- Upper half of a vibration mount from which a drone's camera hangs.
- Datum: lower ends of four posts, z = 0, on the mount's axis.
- Posts: 5 mm across, M3 thread, on a 44 mm square.
- Dampers: four rubber balls, 52 mm from the axis, on the same diagonals as the posts. Each has a neck for an 8 mm hole in sheet 1.5 mm thick, whose underside must lie at z = -9.5. The lip above it is 12 mm across.
- Below the middle lies a 36 mm disc, its top at z = -7. Its four screws, 9.5 mm from the axis, and a cable must be reached from above.
- Load: 50 N down in a hard landing, shared by the dampers.
- 120 a year, outdoors.

The dampers' necks set the sheet at 1.5 mm. Posts and dampers lie at two heights, so a flat piece would need spacers. I cut one blank and bend four legs down by 8 mm. 5052-H32 takes the 1.5 mm inside radius; 6061-T6 would be likely to crack there.

The disc is 52 mm across with a 38 mm opening, for the cable and the key. Each post sits on a leg, 31.1 mm from the axis, so the load goes straight to it and the disc only joins the legs.

A leg is 10 mm wide. At its 3.4 mm screw hole, 12.5 N on a lever of 20.9 mm gives 261 N mm, and 6.6 x 1.5² / 6 = 2.5 mm3. That is 105 N/mm2, against a yield of about 190. Each leg ends in a 17 mm eye, which supports the damper's whole lip. Four spare 2.4 mm holes lie in the disc.

The part in build123d (millimetres):

```python
"""Damper ring. z = 0 is the disc's underside, 1.5 below the posts' lower ends."""

import math
from build123d import *

SHEET_CLEAR = {2: 2.4, 2.5: 2.9, 3: 3.4}  # laser-cut holes
POST_SQUARE = 44
SHEET_T = 1.5
BEND_R = 1.5
DAMPER_R = 52
EYE_D = 17
DAMPER_NECK = 8
DAMPER_ANGLES = range(45, 360, 90)
RING_D, RING_HOLE, RING_LEG, RING_SPARE = 52, 38, (36.5, 60, 8, 10), 45  # a leg: knee radius, slope, drop, width; the circle of the spare holes
ADD = Mode.ADD
CUT = Mode.SUBTRACT


def sin(angle):
    return math.sin(math.radians(angle))


def cos(angle):
    return math.cos(math.radians(angle))


def tan(angle):
    return math.tan(math.radians(angle))


def grid(width, length, x=0, y=0):
    return [(x + a * width / 2, y + b * length / 2) for a in (-1, 1) for b in (-1, 1)]


def circle_of(diameter, count, start=0):
    return [(diameter / 2 * cos(start + 360 * k / count), diameter / 2 * sin(start + 360 * k / count)) for k in range(count)]


def outline(corners):
    """A sketch through corners (x, y) or (x, y, radius)."""
    points, ends = [Vector(c[0], c[1]) for c in corners], []
    for k, corner in enumerate(corners):
        here = points[k]
        back, on = (points[k - 1] - here).normalized(), (points[(k + 1) % len(points)] - here).normalized()
        radius, half = corner[2] if len(corner) > 2 else 0, back.get_angle(on) / 2
        if radius:
            ends.append((here + back * radius / tan(half), here + (back + on).normalized() * radius * (1 / sin(half) - 1), here + on * radius / tan(half)))
        else:
            ends.append((here,))
    edges = [Edge.make_three_point_arc(*e) for e in ends if len(e) == 3]
    edges += [Edge.make_line(a[-1], b[0]) for a, b in zip(ends, ends[1:] + ends[:1]) if (a[-1] - b[0]).length > 1e-6]
    return Face(Wire(edges))


def prism(sketch, low, high, plane=Plane.XY, mode=ADD):
    extrude(plane.offset(low) * sketch, amount=high - low, dir=plane.z_dir, mode=mode)


def rod(diameter, low, high, mode=ADD):
    with Locations((0, 0, (low + high) / 2)):
        Cylinder(diameter / 2, high - low, mode=mode)


DAMPERS = circle_of(2 * DAMPER_R, 4, 45)
RING_HOLES = {3: grid(POST_SQUARE, POST_SQUARE), 2: circle_of(RING_SPARE, 4)}  # by the screw that they pass
diameter = RING_D
hole = RING_HOLE
leg = RING_LEG
holes = RING_HOLES

knee, slope, drop, width = leg
ankle, shift, inner, outer = knee + drop / tan(slope), SHEET_T * tan(slope / 2), BEND_R, BEND_R + SHEET_T
side = [(0, 0), (knee, 0, inner), (ankle, -drop, outer), (DAMPER_R, -drop), (DAMPER_R, SHEET_T - drop),
        (ankle + shift, SHEET_T - drop, inner), (knee + shift, SHEET_T, outer), (0, SHEET_T)]
with BuildPart() as plate:
    rod(diameter, 0, SHEET_T)
    for angle in DAMPER_ANGLES:
        prism(outline(side), -width / 2, width / 2, Plane.XZ.rotated((0, 0, angle)))
    with Locations(*DAMPERS):
        rod(EYE_D, -drop, SHEET_T - drop)
        rod(DAMPER_NECK, -drop, SHEET_T - drop, CUT)
    rod(hole, 0, SHEET_T, CUT)
    for screw, points in holes.items():
        with Locations(*points):
            rod(SHEET_CLEAR[screw], 0, SHEET_T, CUT)

result = plate.part
```
